- The upper handle of a hand rivet gun: it turns a squeeze into a pull on the jaw case.
- Datum: pivot axis, handles closed; x rearward, z up.
- Pivot pin 7 mm. Frame cheeks 20.7 mm apart inside; frame floor 20.6 mm below the axis.
- Cross pin 9 mm, at x -12.8, z 4.4. It carries the jaw case, 14 mm across, which stands upright on the middle plane and passes above and below the lever.
- Swing: 33 degrees open, and 1.5 degrees past closed, where it must stop on the frame's floor. Parked parts stand on that floor within 5.6 mm of the middle.
- Opening spring: a 2 mm wire presses up at x 29, z 16.
- A soft grip covers x 122 to 221, and the hand's centre is at x 175.
- Loads: 4.7 kN at the cross pin, 363 N at the hand, 5.1 kN at the pivot.
- 100,000 a year, for damp places.

The lever must straddle the jaw case and still be stiff as a handle, so it is an inverted U of 1.9 mm C45. It is 19.6 mm wide at the pivot, which leaves 0.55 mm to each cheek before paint. A round-ended slot 15 mm wide opens the back, and the front becomes a fork.

The moment at the pivot is 363 N × 175 mm = 63.5 N·m. The legs are about 25 mm deep there, which gives some 200 MPa before the peaks at the holes. Ahead of the grip, where the section is shallower, the stress is about the same. Hardening to 38 HRC leaves room for the peaks. At least two sheet thicknesses of metal stay ahead of the cross pin's hole.

The heel's edge slopes 1.5 degrees, so it lands flat on the floor at the stop. Three saw teeth in the tail's lower edge hold the grip.

The U has no undercut, so it is blanked, formed and pierced in line, then powder coated.

CAD program (CadQuery, mm):

```python
"""Lever."""

from math import cos, radians, sin, tan
import cadquery as cq

PLAY = 0.2
COAT = 0.07
BLEND = 100  # radius of the kinks along the lever
THROUGH = 20  # to each side of the middle plane
FRAME_T = 1.9
ARM, ARM_ANGLE, PIVOT_H = 13.5, 19, 22.5
PIVOT_X, ARM_RISE = ARM * cos(radians(ARM_ANGLE)), ARM * sin(radians(ARM_ANGLE))
PIVOT_D = 7
PIN_D = 9
LEVER_T, LEVER_R, LEVER_HALF, FORK = 1.9, 5.5, 9.8, -21.5
LEVER_END = 221  # inside the grip
LEVER_PLAN = ((-35, LEVER_HALF), (10, LEVER_HALF), (32, 7.8), (230, 6.1))  # x, half width
LEVER_BACK = ((-35, 14.5), (12, 15.8), (114, 28.5), (230, 35.7))  # x, z
SQUEEZE, HEEL_Z = 1.5, FRAME_T + 2 * COAT - PIVOT_H  # so many degrees past closed, the heel lands on the frame's floor
HEEL = [(x, HEEL_Z + x * tan(radians(SQUEEZE)), 4) for x in (29, 41)]
LEVER_EDGE = [(FORK, 13.5, 4), (FORK, -10.5, 10), (18, -9, 6), *HEEL, (51, -0.5, 20), (77, 9.3, 70), (147, 21.6, 100),
              (LEVER_END, 28.5, 1), (LEVER_END, 45), (-5, 45), (-5, 16)]  # x, z, corner radius
NOTCH_X, NOTCH_W = -5, 15
BARBS, BARB_L, BARB_H = (0.6, 0.72, 0.84), 4, 1  # cut into the tail's lower edge; the grip's smooth, tight pocket swells into the gaps


def rounded(plane, corners, depth):
    """A prism through corners (x, y), or (x, y, radius), that reaches depth to each side of the plane."""
    points = [cq.Vector(*c[:2]) for c in corners]
    face = cq.Face.makeFromWires(cq.Wire.makePolygon(points, close=True))
    for x, y, radius in (c for c in corners if len(c) == 3):
        corner = min(face.Vertices(), key=lambda v: (v.Center() - cq.Vector(x, y)).Length)
        face = face.fillet2D(radius, [corner])
    base = cq.Workplane(plane).workplane(offset=-depth)
    return base.add(face.outerWire().moved(base.plane.location)).toPending().extrude(2 * depth)


def blended(line):
    return [line[0], *[(*p, BLEND) for p in line[1:-1]], line[-1]]


def shrunk(corners, inset):
    """Clockwise corners, moved inward with their sides; the arcs keep their centres."""
    moved = []
    for before, corner, after in zip(corners[-1:] + corners[:-1], corners, corners[1:] + corners[:1]):
        a, b, c = (cq.Vector(*p[:2]) for p in (before, corner, after))
        u, v = (b - a).normalized(), (c - b).normalized()
        shift = inset / (1 + u.dot(v))
        x, y = b.x + (u.y + v.y) * shift, b.y - (u.x + v.x) * shift
        grow = inset if u.cross(v).z > 0 else -inset
        moved.append((x, y, *[r + grow for r in corner[2:]]))
    return moved


def channel(back, plan, radius, open_z, inset):
    """The solid form of a channel, inset from its outer skin; its legs run from the back line to open_z."""
    side = [*blended(back), (back[-1][0], open_z), (back[0][0], open_z)]
    half = blended(plan)
    outline = half + [(x, -y, *r) for x, y, *r in half[::-1]]
    return (
        rounded("XZ", shrunk(side, inset), THROUGH)
        .intersect(rounded("XY", shrunk(outline, inset), 80))
        .edges()
        .filter(lambda e: abs(e.tangentAt(0.5).x) > 0.9 and abs(e.Center().z - open_z) > 5)
        .fillet(radius - inset)
    )


def lever_form(inset=0):
    return channel(LEVER_BACK, LEVER_PLAN, LEVER_R, -30, inset)


def barbed(body, start, end, side):
    """Saw teeth in a tail's edge: the grip slides on over their backs and catches on their faces."""
    for share in BARBS:
        x, z = (a + (b - a) * share for a, b in zip(start[:2], end[:2]))
        body = body.cut(
            cq.Workplane("XZ", origin=(x, 0, z))
            .polyline([(0, -side * BARB_H), (0, side * BARB_H), (-2 * BARB_L, side * BARB_H)])
            .close()
            .extrude(THROUGH, both=True)
        )
    return body


lever = lever_form().intersect(rounded("XZ", LEVER_EDGE, THROUGH))
lever = barbed(lever, *LEVER_EDGE[-5:-3], side=-1)
lever = lever.cut(lever_form(LEVER_T))

# the fork round the jaw case
lever = lever.cut(
    cq.Workplane("XY")
    .center(FORK, 0)
    .slot2D(2 * (NOTCH_X - FORK) + NOTCH_W, NOTCH_W)
    .extrude(30)
)
lever = lever.cut(
    cq.Workplane("XZ")
    .circle((PIVOT_D + PLAY) / 2)
    .extrude(THROUGH, both=True)
)
lever = lever.cut(
    cq.Workplane("XZ")
    .center(-PIVOT_X, ARM_RISE)
    .circle((PIN_D + PLAY) / 2)
    .extrude(THROUGH, both=True)
)

result = lever
```
